In a toy's walking leg this link carries the hip: it swings on a case plate at one end and holds the leg at the other, 28.5 mm away. The plate's pin is 3.3 mm in diameter, with two ears 5.2 mm across and 1.6 mm wide, 3.4 mm above the plate. The ears lie at 124° to the horizontal, and the link works between 10 and 75°. The leg's eye is 3.4 mm thick, with a 3.5 mm hole and two notches, 5.5 mm across and 1.8 mm wide, along the leg; the leg stands at 45 to 125° to the link. At the outer end there are 2.8 mm between plate and leg. A held leg loads it with about 10 N. A child joins it by hand, with no loose fasteners. 1.6 million a year.

With no loose fasteners allowed, both joints are turn-to-lock, moulded in ABS as one piece. The inner end is an eye with a 3.5 mm hole and two notches along the link. They meet the plate's ears only at 124°, well outside the working range.

The outer end carries a 3.3 mm pin with two ears of its own, also along the link. The leg's notches stay at least 45° from them. The ears sit 3.8 mm up, which gives the 3.4 mm eye 0.4 mm of play. A window under each ear lets the mould form its lower side, so no slide is needed.

The link is 2.2 mm thick to fit the 2.8 mm gap. The inner eye rises to 2.8 mm for a steadier bearing. The link widens to 9.6 mm in the middle. Beside the inner window about 5.6 × 2.2 mm remains. The leg pulls 3 mm outside the link's middle, so 10 N bends this section with 10 × 3/4.5 = 7 MPa, which ABS carries.

The part in FreeCAD (millimetres):

```python
"""Upper rocker."""

import math

import FreeCAD as App
import Part
from FreeCAD import Vector

DRAFT = 1
PLAY = 0.2  # on the diameter of running fits, and along pins
LEAD_IN = 0.3
UPPER_L = 28.5
PIN_D = 3.3
EAR_AT, EAR_D, EAR_T = 1.8, 1.6, 1.1
WINDOW_AT, WINDOW_D = 1.9, 2.5
NOTCH_L, NOTCH_W = 5.5, EAR_D + PLAY
LINK_T = 2.2
EYE_T = 3.4
EYE_RISE = 0.6
KNEE_D = 7.8
SMALL_EYE_D = 7.4
UPPER_W = 9.6
PIN_H = EYE_T + 2 * PLAY


def taper(d, length, angle=DRAFT / 2):
    """A round boss or hole with draft: d across at Z = 0, and narrower toward Z = length."""
    return Part.makeCone(d / 2, d / 2 - length * math.tan(math.radians(angle)), length)


def prism(edges, height):
    """The closed outline of edges, extruded upward."""
    return Part.Face(Part.Wire(edges)).extrude(Vector(0, 0, height))


def slot(between, width, height):
    """A slot along X on Z = 0, with its end centres this far between."""
    x, r = between / 2, width / 2
    return prism([
        Part.LineSegment(Vector(-x, -r, 0), Vector(x, -r, 0)).toShape(),
        Part.Arc(Vector(x, -r, 0), Vector(x + r, 0, 0), Vector(x, r, 0)).toShape(),
        Part.LineSegment(Vector(x, r, 0), Vector(-x, r, 0)).toShape(),
        Part.Arc(Vector(-x, r, 0), Vector(-x - r, 0, 0), Vector(-x, -r, 0)).toShape(),
    ], height)


def keyhole(height):
    """A pin's hole, with the two notches that let its ears through."""
    hole = Part.makeCylinder((PIN_D + PLAY) / 2, height)
    return hole.fuse(slot(NOTCH_L - NOTCH_W, NOTCH_W, height)).removeSplitter()


def eared_pin(height):
    """A bayonet pin on Z = 0; its ears lie along X, above height."""
    length = height + EAR_T + LEAD_IN
    pin = taper(PIN_D, length)
    tip = [e for e in pin.Edges if e.CenterOfMass.z > length - 0.01]
    pin = pin.makeChamfer(LEAD_IN, tip)
    ears = slot(2 * EAR_AT, EAR_D, EAR_T).translated(Vector(0, 0, height))
    return pin.fuse(ears).removeSplitter()


def ear_windows(height):
    """The two windows beside a pin, through which the mould forms its ears."""
    pin_r, window_r = PIN_D / 2, WINDOW_D / 2
    # where a window's circle meets the pin's
    x = (WINDOW_AT**2 + pin_r**2 - window_r**2) / (2 * WINDOW_AT)
    y = math.sqrt(pin_r**2 - x**2)
    windows = []
    for side in (-1, 1):
        low, high = Vector(side * x, -y, 0), Vector(side * x, y, 0)
        windows.append(prism([
            Part.Arc(low, Vector(side * (WINDOW_AT + window_r), 0, 0), high).toShape(),
            Part.Arc(high, Vector(side * pin_r, 0, 0), low).toShape(),
        ], height))
    return windows


root, hip = SMALL_EYE_D / 2 - 0.1, KNEE_D / 2 - 0.1
link = prism([
    Part.Arc(Vector(0, -root, 0), Vector(UPPER_L / 2, -UPPER_W / 2, 0), Vector(UPPER_L, -hip, 0)).toShape(),
    Part.LineSegment(Vector(UPPER_L, -hip, 0), Vector(UPPER_L, hip, 0)).toShape(),
    Part.Arc(Vector(UPPER_L, hip, 0), Vector(UPPER_L / 2, UPPER_W / 2, 0), Vector(0, root, 0)).toShape(),
    Part.LineSegment(Vector(0, root, 0), Vector(0, -root, 0)).toShape(),
], LINK_T)

# turned so that the knee's seam lies inside the link
knee = Part.makeCylinder(KNEE_D / 2, LINK_T)
knee.rotate(Vector(0, 0, 0), Vector(0, 0, 1), 180)
knee.translate(Vector(UPPER_L, 0, 0))

rocker = link.fuse(knee).removeSplitter()
for window in ear_windows(LINK_T):
    rocker = rocker.cut(window.translated(Vector(UPPER_L, 0, 0)))
rocker = rocker.fuse(Part.makeCylinder(SMALL_EYE_D / 2, LINK_T + EYE_RISE)).removeSplitter()
rocker = rocker.cut(keyhole(EYE_T))
rocker = rocker.fuse(eared_pin(PIN_H).translated(Vector(UPPER_L, 0, LINK_T)))

result = rocker.removeSplitter()
Part.show(result)
```
